Two flat plates form the floor and lid of a drone's electronics box. Near the edge of the lid's large opening they must be tied together and held apart at six points.

1. The clear distance at each point is 32.96 mm, between parallel faces.
2. An M3 screw comes from below through a 3.2 mm hole and reaches 7 mm past the lower face. Another comes from above through a 3.4 mm hole and reaches 6 mm past the upper face.
3. The lid must come off and go back on many times.
4. Each point must hold the lid's edge against 50 N, up or down, when the arms load the plates.
5. The box sees damp air and traces of pesticide.
6. Mass counts, as the machine flies.
7. Quantity: 1,800 a year.

This is a spacer that works in both tension and compression, so I make it one turned pillar with a thread in each end. Aluminium 6061 is light, and anodising protects it from damp.

The length is 32.96 mm, the clear distance between the faces. A diameter of 6 mm leaves 1.5 mm of wall around the M3 thread. With a 0.3 mm chamfer, the end still bears on about 14 mm² around a 3.4 mm hole, so 50 N presses with less than 4 MPa.

Each thread is 8 mm deep in a hole drilled to 10.5 mm. The longer screw enters 7 mm and can't bottom before it clamps. The two holes leave 12 mm of solid metal between them. Both ends are alike, so the pillar can't be fitted upside down.

CAD program (build123d, mm):

```python
"""Standoff."""

from build123d import *

UP = (0, 0, 1)
DOWN = (0, 0, -1)
BOTTOM_UP = (Align.CENTER, Align.CENTER, Align.MIN)
PITCH = {2.5: 0.45, 3: 0.5, 4: 0.7, 5: 0.8}
CLAMP_H = 36
STANDOFF_D = 6
TAB_T = 3.04
STANDOFF_L = CLAMP_H - TAB_T
BLIND_THREAD, BLIND_DRILL = 8, 10.5


def drill(spots, way, d, depth):
    with Locations(*[Plane(origin=spot, z_dir=way) for spot in spots]):
        Cylinder(d / 2, depth, align=BOTTOM_UP, mode=Mode.SUBTRACT)


def tap(spots, way, d, depth=BLIND_THREAD, drilled=BLIND_DRILL):
    drill(spots, way, d, depth)
    drill(spots, way, d - PITCH[d], drilled)


with BuildPart() as piece:
    Cylinder(STANDOFF_D / 2, STANDOFF_L, align=BOTTOM_UP)
    chamfer(piece.edges().filter_by(GeomType.CIRCLE), 0.3)
    tap([(0, 0, 0)], UP, 3)
    tap([(0, 0, STANDOFF_L)], DOWN, 3)

result = piece.part
```
